- Closes a small trolley from below against dirt and knocks; it bears no working load.
- Must come off alone, with all wheels in place.
- Datum: vehicle middle at floor; y rearward, mm. Body outline 340 × 400, corner radius 20, lower edge at z 28.
- M4 nuts above it at x ±160, y ±40 and ±120.
- Drive wheels: 100 diameter, 25 wide, at x ±134, y 0. Plates of 31 radius on the same axis stand at x ±113 to 118. Motors of 57 diameter lie between; all move 10 up and down.
- Castors of 40 diameter sweep circles of 38 radius about (±90.5, −155) and (±105, 150). The front pair sits on the drive wheels' rocker arms, and tilts with them up to 5.3° either way about an axis at y −110, z 43.
- A card reader, 60 × 30 at y −148, looks at the floor.
- At the nose, a bracket 108 wide reaches back to y −186.5, and a sensor 88 wide to y −178.5.
- 300 a year.

Since the cover has to drop off past fitted wheels, the castor openings are sized by the full sweep, which is widest below the plate, not by the slice at the plate's own level. The drive wheels' axis stays above the plate, so even at full drop they are only 97 mm long there; for them and the motors I allow the full diameter. The wheel openings are 110 mm long for 100 mm wheels, and the motor opening between them is 70 mm for 57 mm motors. They join into one window. The castor openings are 82 mm across, 3 mm clear of the sweep. The front castors' axles lie 23 mm below the arms' axis, so full tilt shifts their sweep by 23 × sin 5.3° = 2.1 mm and leaves about 1 mm.

The reader has a window of 76 × 36 mm. A stepped notch at the nose, 111 and 94 mm wide, passes bracket and sensor.

These openings leave narrow strips, only 4 mm wide ahead of the front castors. I therefore use 3 mm S235, although the plate carries nothing. It stays flat, laser-cut and powder coated, with eight plain 4.5 mm holes.

CAD program (FreeCAD, mm):

```python
"""Base plate. Closes the body from below, and carries nothing: it comes off alone. Its underside is z = 0, 25 above the floor."""

import FreeCAD as App
import Part
from FreeCAD import Vector

WIDTH, LENGTH, CORNER_R = 340, 400, 20
BASE_T = 3
NOSE_Y = LENGTH / 2
SIDES = (1, -1)  # left, right
ENDS = (-1, 1)  # front, rear
CORNERS = [(s, e) for e in ENDS for s in SIDES]
CLEAR = {3: 3.4, 4: 4.5, 5: 5.5, 6: 6.6}  # clearance holes for screws
BASE_SCREW_X = 160
BASE_SCREW_Y = (-120, -40, 40, 120)
BASE_NOTCHES = ((111, 17), (94, 26))  # width and depth, round the bracket and round the bar
READER_Y = -148
READER_WINDOW = (76, 36)
WHEEL_W = 25
TRACK = 268
COLLAR_L = 8
MOTOR_X = TRACK / 2 - WHEEL_W / 2 - COLLAR_L  # the gearbox's flange
ARM_T = 4
ARM_W = 54
ARM_X = MOTOR_X + ARM_T - ARM_W / 2
MOTOR_WINDOW_W, WHEEL_WINDOW, WHEEL_WINDOW_X, WINDOW_R = 70, (44, 110), 128.5, 4
CASTOR_X, CASTOR_Y, FRONT_CASTOR_Y, CASTOR_WINDOW_D = 105, 150, 155, 82  # the front pair stands under the arms
BASE_SCREWS = [(s * BASE_SCREW_X, y) for s in SIDES for y in BASE_SCREW_Y]
CASTORS = [(s * CASTOR_X, CASTOR_Y) if e > 0 else (s * ARM_X, -FRONT_CASTOR_Y) for s, e in CORNERS]


def block(wide, long, x=0, y=0):
    """A block as thick as the plate, centred on (x, y)."""
    return Part.makeBox(wide, long, BASE_T, Vector(x - wide / 2, y - long / 2, 0))


def rounded(shape, radius):
    """The shape with all its upright edges rounded."""
    return shape.makeFillet(radius, [e for e in shape.Edges if e.BoundBox.ZLength > BASE_T / 2])


def holes(places, diameter):
    """Round holes as solids of their own, for the caller to subtract."""
    return [Part.makeCylinder(diameter / 2, BASE_T, Vector(x, y, 0)) for x, y in places]


base = rounded(block(WIDTH, LENGTH), CORNER_R)
for wide, deep in BASE_NOTCHES:
    base = base.cut(rounded(block(wide, 2 * deep, 0, -NOSE_Y), WINDOW_R))

drive_window = block(2 * WHEEL_WINDOW_X, MOTOR_WINDOW_W)
drive_window = drive_window.multiFuse([block(*WHEEL_WINDOW, s * WHEEL_WINDOW_X, 0) for s in SIDES])
base = base.cut(rounded(drive_window.removeSplitter(), WINDOW_R))

base = base.cut(rounded(block(*READER_WINDOW, 0, READER_Y), WINDOW_R))  # the reader looks at the floor
base = base.cut(holes(CASTORS, CASTOR_WINDOW_D))
base = base.cut(holes(BASE_SCREWS, CLEAR[4]))

result = base.removeSplitter()
Part.show(result)
```
